- Outer cover of a window cleaning robot. It lets the fan's air out at the top and anchors the safety rope.
- Datum: fan axis; x along the body, z from the glass.
- Chassis rim at z 37: half-rounds of 67.7 mm radius about x ±70, with a 2 mm high lip at 66.7. Six towers, tops at z 48, at (±120, ±22) and (0, ±54), take 2.9 mm screws from below.
- Inside: fan terminals to z 115.3; chimney 77 mm across to z 68; drive motors to z 57.4; battery, 63 x 25 mm about (-58.5, 43.5), to z 53.5, with 3 mm of foam on top for the cover to press.
- Top face: M12 socket, 11 mm flats, at (-101, 0); switch cut-out 13.5 x 8.5 at (-83.5, 0); 3 mm lamps at x 81, 87, 93, y 10.5; 5 mm receiver hole at (93, 0); buzzer at (103, -28). Silver trim, 0.3 mm thick: a 25 mm disc on the turret, and on the deck a 70 mm round about (71, 0), bitten by a 92 mm one about the fan axis.
- A 4 mm rope passes at (±130, 0) and pulls outward with 460 N. Below, it runs on through the chassis's sleeves, 8.5 mm across with their tops at z 37.
- Stay within the pads, 295 x 147 mm.
- 50,000 a year.

The cover has to clear a tall motor in the middle and stay inside the pads everywhere else. So it is a low oval, 276 x 136 mm with its deck at z 66, and a turret to z 119.8. Under a 2 mm roof, slightly domed and thinned to 1.3 mm under the silver disc, that leaves about 2.2 mm over the terminals.

It is moulded in ABS, which is tough and takes a polished face. The turret leans from 84 to 78 mm across, so it draws with its 72 grip flutes. Sixteen slots give about 560 mm² for the air and, like every other opening, run along the draw; no slide is needed.

Screw bosses hang from the deck to the towers. A half-lap at the seam takes the chassis's lip with 0.2 mm to spare. Each rope hole runs down a sleeve 10.4 mm deep, so the rope doesn't bear on a 2 mm edge alone. If the full height shares the jerk, it pulls the sleeve's two sides with about 13 MPa. But the sleeve hangs free below the floor, and the 370 N on that part, 4.2 mm down, bend its root with about 29 MPa. ABS yields near 40, and the 2 mm floor still has to hold that root: to be proved by a drop.

CAD program (CadQuery, mm):

```python
"""Shell."""

import math
import cadquery as cq

WALL = 2  # moulded wall
RIB, ROOT, RIB_ROOT = 1.2, 0.8, 0.6  # ribs; fillets in inside corners, and at ribs and thin walls
DRAFT = 0.7
LEAST_DRAFT = 0.55
BOSS = 6
PILOT = 2.3
PILOT_DEPTH = 9
FILM = 0.3  # silver trim
END_X = 70  # centres of the round ends
SEAM_Z, LEDGE_Z, DECK_Z = 37, 47.6, 66
SHELL_R = 68
SHELL_LINE = [(SHELL_R, SEAM_Z, 0), (67.7, 46.6, 2.5), (64.4, LEDGE_Z, 1), (58.3, DECK_Z, 20), (0, DECK_Z, 0)]  # r, z, rounding
TURRET_FOOT_R, TURRET_R, TURRET_EDGE_Z, TURRET_Z = 42, 39, 115.3, 119.8
TURRET_LINE = [(48, DECK_Z - 0.1, 0), (TURRET_FOOT_R, DECK_Z - 0.1, 6), (TURRET_R, TURRET_EDGE_Z, 5), (17, TURRET_Z, 130), (0, TURRET_Z, 0)]
FLUTES, FLUTE_D, FLUTE_PROUD, FLUTE_TOP = 72, 2.4, 0.35, 105  # grip ribs round the turret
SLOTS, SLOT_IN, SLOT_OUT, SLOT_W_IN, SLOT_W_OUT = 16, 19.5, 31.5, 2, 3  # exhaust slots
BADGE_D, BADGE_Z = 25, 119.1
PANEL_X, PANEL_R, PANEL_BITE_R = 71, 35, 46
LAMPS = [(81 + 6 * k, 10.5) for k in range(3)]
IR_EYE = (93, 0)
WINDOW_D = 3
BUZZER, BUZZER_PITCH, BUZZER_HOLE = (103, -28), 3.6, 1.3
HORN_BORE, HORN_Z = 9.6, 60.2  # collar that leads the buzzer's sound to its holes
SOCKET_X, SWITCH_X = -101, -83.5
SCOOP_X, SCOOP_W = 130, 15
ROPE_HOLE = 5  # for the 4 mm safety rope, in each scoop's floor
LAP, LAP_R = 2, 66.7  # half-lap between shell and chassis
SHELL_SCREWS = [(x, s * y) for x, y in ((-120, 22), (0, 54), (120, 22)) for s in (1, -1)]  # those at the ends are reached with the pads and the discs that carry them off
TOWER_Z = 48
PACK, PACK_SIZE, PACK_Z = (-58.5, 43.5), (63, 25, 25.5), 28
PACK_FOAM, PACK_RIB_PITCH = (50, 16, 3), 36


def tan(degrees):
    return math.tan(math.radians(degrees))


def post(d, z0, z1, draft=DRAFT):
    """A round boss or cored hole, d across at z0 and narrowing toward z1."""
    (low, r_low), (high, r_high) = sorted([(z0, d / 2), (z1, d / 2 - abs(z1 - z0) * tan(draft))])
    return cq.Solid.makeCone(r_low, r_high, high - low, cq.Vector(0, 0, low))


def pilot(z0, z1):
    """A cored hole for a thread-forming screw, from its mouth at z0."""
    return post(PILOT + 0.1, z0, z1, LEAST_DRAFT)


def lead_in(d, z, way, size=0.4):
    """A 45 degree chamfer at the mouth of a hole that runs from z, up (1) or down (-1)."""
    return post(d + 2 * size, z, z + way * (size + 0.1), 45)


def new_edges(body, *parts):
    """The edges of a body that were not yet there in the parts it was made from."""
    old = [edge for part in parts for edge in part.edges().vals()]
    return cq.Compound.makeCompound(body.edges().vals()).cut(*old).Edges()


def outline(points):
    """A face through (u, v) or (u, v, rounding)."""
    face = cq.Sketch().polygon([p[:2] for p in points + points[:1]])
    for u, v, r in (p for p in points if len(p) > 2 and p[2] > 0):
        face = face.vertices(cq.selectors.NearestToPointSelector((u, v, 0))).fillet(r).reset()
    return face


def inset(line, depth):
    """The line of (r, z, rounding), moved to its left by depth."""
    ways = [(cq.Vector(*b[:2]) - cq.Vector(*a[:2])).normalized() for a, b in zip(line, line[1:])]
    moved = []
    for (r, z, rounding), a, b in zip(line, ways[:1] + ways, ways + ways[-1:]):
        shift = cq.Vector(-a.y - b.y, a.x + b.x) * (depth / (1 + a.dot(b)))
        moved.append((r + shift.x, z + shift.y, rounding and rounding - math.copysign(depth, a.cross(b).z)))
    return moved


def oval(points):
    """The solid that a section of (r, z) sweeps round the body's two straight sides and round ends."""
    section = cq.Workplane("YZ", origin=(-END_X, 0, 0)).placeSketch(outline(points))
    half = section.extrude(2 * END_X).union(section.revolve(180, (0, 0, 0), (0, 1, 0)))
    return half.union(half.rotate((0, 0, 0), (0, 0, 1), 180))


scoops = cq.Workplane("XY").polarArray(SCOOP_X, 0, 360, 2)
screws = cq.Workplane("XY").pushPoints(SHELL_SCREWS)


def shell_body(depth):
    """The shell's solid outside, or the body that lies depth under it (open below)."""
    side, turret = inset(SHELL_LINE, depth), inset(TURRET_LINE, depth)
    low = SEAM_Z - depth
    dome = (
        cq.Workplane("XZ")
        .placeSketch(outline([(0, LEDGE_Z), (turret[0][0] - 3, LEDGE_Z), (turret[0][0] - 1, turret[0][1] - 1), *turret[1:]]))
        .revolve(360, (0, 0, 0), (0, 1, 0))
    )
    whole = oval([(0, low), (side[0][0] + depth * 0.03, low), *side[1:]]).union(dome)
    hollows = scoops.eachpoint(post(SCOOP_W + 2 * depth, DECK_Z + 1, LEDGE_Z - depth, 3))
    body = whole.cut(hollows)
    if depth == WALL:  # where the scoops meet the shoulder inside
        body = body.newObject(new_edges(body, whole, hollows)).fillet(ROOT)
    return body


SOCKET_NECK = 12
SOCKET_FLATS = 11
ROCKER_CUT = (13.5, 8.5)

under = DECK_Z - WALL

# ribs that press on the battery's foam
rib_height = DECK_Z - (PACK_Z + PACK_SIZE[2] + 0.7 * PACK_FOAM[2])
rib_draft = 2 * rib_height * tan(DRAFT)
rib = (
    cq.Workplane("XY", origin=(0, 0, DECK_Z))
    .rect(1.3, 12)
    .workplane(offset=-rib_height)
    .rect(1.3 - rib_draft, 12 - rib_draft)
    .loft(ruled=True)
)
pack_ribs = cq.Workplane("XY").pushPoints([(PACK[0] + s * PACK_RIB_PITCH / 2, PACK[1]) for s in (-1, 1)]).eachpoint(rib.val())

collar = post(HORN_BORE + 2 * RIB, DECK_Z, HORN_Z).cut(post(HORN_BORE, HORN_Z, DECK_Z))
inside = (
    cq.Workplane("XY")
    .union(screws.eachpoint(post(BOSS + 0.4, DECK_Z, TOWER_Z)))
    .union(pack_ribs)
    .union(cq.Workplane("XY").pushPoints([BUZZER]).eachpoint(collar))
    .intersect(shell_body(WALL / 2))
)

lean = (TURRET_FOOT_R - TURRET_R) / (TURRET_EDGE_Z - TURRET_LINE[1][1])
flute = cq.Solid.makeCylinder(FLUTE_D / 2, FLUTE_TOP - DECK_Z).moved(
    cq.Location((0, 0, DECK_Z - 0.5), (0, 1, 0), -math.degrees(math.atan(lean))) * cq.Location((0, 0, 0), (0, 0, 1), 180)
)
flutes = cq.Workplane("XY").polarArray(TURRET_FOOT_R + FLUTE_PROUD - FLUTE_D / 2, 0, 360, FLUTES).eachpoint(flute)
hollow = shell_body(0).union(flutes).cut(shell_body(WALL))

shell = hollow.union(inside)
shell = shell.newObject(new_edges(shell, hollow, inside)).fillet(RIB_ROOT)  # roots of bosses, ribs and collar
shell = shell.cut(oval([(0, SEAM_Z - 1), (LAP_R + 0.2, SEAM_Z - 1), (LAP_R + 0.15, SEAM_Z + LAP + 0.3), (0, SEAM_Z + LAP + 0.3)]))

shell = (
    shell.union(scoops.eachpoint(post(ROPE_HOLE + 3.6, LEDGE_Z - 1, SEAM_Z + 0.2)))
    .edges()
    .filter(lambda e: e.geomType() == "CIRCLE" and e.radius() < ROPE_HOLE and abs(e.Center().z - (LEDGE_Z - WALL)) < 1e-4)
    .fillet(RIB_ROOT)
)
shell = (
    shell.cut(scoops.eachpoint(post(ROPE_HOLE + 0.3, LEDGE_Z + 1, SEAM_Z)))
    .cut(scoops.eachpoint(lead_in(ROPE_HOLE + 0.3, LEDGE_Z, -1, 0.7)))
    .cut(screws.eachpoint(pilot(TOWER_Z, TOWER_Z + PILOT_DEPTH + 3)))
)

slot = (
    cq.Workplane("XY", origin=(0, 0, TURRET_Z))
    .moveTo(SLOT_IN, -SLOT_W_IN / 2)
    .lineTo(SLOT_OUT, -SLOT_W_OUT / 2)
    .threePointArc((SLOT_OUT + SLOT_W_OUT / 2, 0), (SLOT_OUT, SLOT_W_OUT / 2))
    .lineTo(SLOT_IN, SLOT_W_IN / 2)
    .threePointArc((SLOT_IN - SLOT_W_IN / 2, 0), (SLOT_IN, -SLOT_W_IN / 2))
    .close()
    .extrude(-8)
)
shell = shell.cut(cq.Workplane("XY").polarArray(0, 0, 360, SLOTS).eachpoint(slot.val()))

badge = cq.Workplane("XY", origin=(0, 0, BADGE_Z)).circle((BADGE_D + 0.3) / 2).extrude(TURRET_Z + 1 - BADGE_Z)
panel = (
    cq.Workplane("XY", origin=(PANEL_X, 0, DECK_Z - FILM))
    .circle(PANEL_R + 0.15)
    .extrude(1)
    .cut(cq.Workplane("XY", origin=(0, 0, DECK_Z - FILM)).circle(PANEL_BITE_R - 0.15).extrude(1))
)
lamps = cq.Workplane("XY", origin=(0, 0, under - 1)).pushPoints(LAMPS).circle(WINDOW_D / 2).extrude(WALL + 1)
ir_eye = cq.Workplane("XY", origin=(*IR_EYE, under - 1)).circle((WINDOW_D + 2) / 2).extrude(WALL + 1)
buzzer = (
    cq.Workplane("XY", origin=(*BUZZER, under - 2))
    .circle(BUZZER_HOLE / 2)
    .polarArray(BUZZER_PITCH, -22, 360, 6)
    .circle(BUZZER_HOLE / 2)
    .extrude(WALL + 3)
)
socket = (
    cq.Workplane("XY", origin=(SOCKET_X, 0, under - 1))
    .circle((SOCKET_NECK + 0.2) / 2)
    .extrude(4)
    .intersect(cq.Workplane("XY", origin=(SOCKET_X, 0, under - 1)).rect(SOCKET_NECK + 1.2, SOCKET_FLATS + 0.2).extrude(4))
)
switch = cq.Workplane("XY", origin=(SWITCH_X, 0, under - 1)).rect(*ROCKER_CUT).extrude(4)
shell = shell.cut(badge).cut(panel).cut(lamps).cut(ir_eye).cut(buzzer).cut(socket).cut(switch)

result = shell
```
